A ball screw drives each joint of a walking exoskeleton. This part joins the drive's housing to the motor above it and holds the screw's thrust bearings. Datum: the screw's axis and this part's top face.

- Below: a flat housing top, 9 mm thick, with a 26 mm bore and M4 threads at (±13, ±13).
- Inside: two bearings, 26 mm outside and 16 mm long together. Only their outer rings may touch.
- Above: a retainer whose 25.96 mm pilot reaches 2 mm down onto the outer rings. Its flange stays 0.7 mm clear of the top face. Its four M4 × 35 screws go on into the housing. Their heads seat 3.5 mm above the top face, and they need at least 7 mm of thread.
- A 56 mm round motor can stands above.
- Motor leads, side by side over 14 mm, pass down one side: 30.5 mm from the axis at the top face, slanting in to 27 mm at 4 mm above the housing.
- Thrust: 3.4 kN either way.
- 400 a year.

The block must keep motor, screw and housing on one axis and pass 3.4 kN through the bearings. I mill it from 7075-T6.

It is 56 mm square, as wide as the can above, with 14 mm corners. A 25.98 mm seat, 18 deep, takes the 16 mm pair and the retainer's 2 mm pilot. Below it a 21 mm bore leaves a ledge for the outer rings only. It bears the thrust and the clamp of the retainer's four screws, about 4 kN each in class 8.8: 16,000 + 3,400 = 19,400 N on 184 mm² is 105 MPa, under a quarter of the alloy's yield strength. A 25.96 mm pilot, 3 mm long, centres the block in the housing.

The height is 24 mm. That leaves 6 mm under the seat, plus the pilot, and gives the M4 × 35 screws 35 − 3.5 − 24 = 7.5 mm of thread. The four 4.5 mm holes keep 3.1 mm of wall to the bearing seat.

A groove 18 wide and 7 deep in one side lets the leads slant in to 27 mm, inside the square, on their way down.

CAD program (CadQuery, mm):

```python
"""Motor block."""

import cadquery as cq

LEAD_IN = 0.4  # chamfer at the mouth of each seat and reamed hole
SEAT_N7 = 0.02
CLEAR = {3: 3.4, 4: 4.5, 5: 5.5, 6: 6.6}

THRUST_BEARING = (10, 26, 8)
BLOCK_W = 56
BLOCK_H = 24
MOTOR_BOLT = 13
RETAINER_PILOT = 2
RETAINER_HOLE = 21
BLOCK_PILOT, BLOCK_PILOT_D = 3, THRUST_BEARING[1] - 0.04

MOTOR_BOLTS = [(x, y) for x in (-MOTOR_BOLT, MOTOR_BOLT) for y in (-MOTOR_BOLT, MOTOR_BOLT)]
THRUST_SEAT = RETAINER_PILOT + 2 * THRUST_BEARING[2]

half = BLOCK_W / 2
piece = cq.Workplane("XY").rect(BLOCK_W, BLOCK_W).extrude(-BLOCK_H).edges("|Z").fillet(14)

# way for the leads
leads = cq.Workplane("XY").center(half + 1.5, 0).rect(17, 18).extrude(-BLOCK_H).edges("|Z").fillet(6.5)

# pilot
pilot = (
    cq.Workplane("XY", origin=(0, 0, -BLOCK_H))
    .circle(BLOCK_PILOT_D / 2)
    .extrude(-BLOCK_PILOT)
    .edges("<Z")
    .chamfer(0.5)
)

seat_r = (THRUST_BEARING[1] - SEAT_N7) / 2
seat = (
    cq.Workplane("XZ")
    .polyline([(0, 0), (seat_r + LEAD_IN, 0), (seat_r, -LEAD_IN), (seat_r, -THRUST_SEAT), (0, -THRUST_SEAT)])
    .close()
    .revolve(360, (0, 0, 0), (0, 1, 0))
)

result = (
    piece.cut(leads)
    .union(pilot)
    .cut(seat)
    .faces(">Z")
    .workplane(origin=(0, 0, 0))
    .hole(RETAINER_HOLE)
    .faces(">Z")
    .workplane(origin=(0, 0, 0))
    .pushPoints(MOTOR_BOLTS)
    .hole(CLEAR[4])
)
```
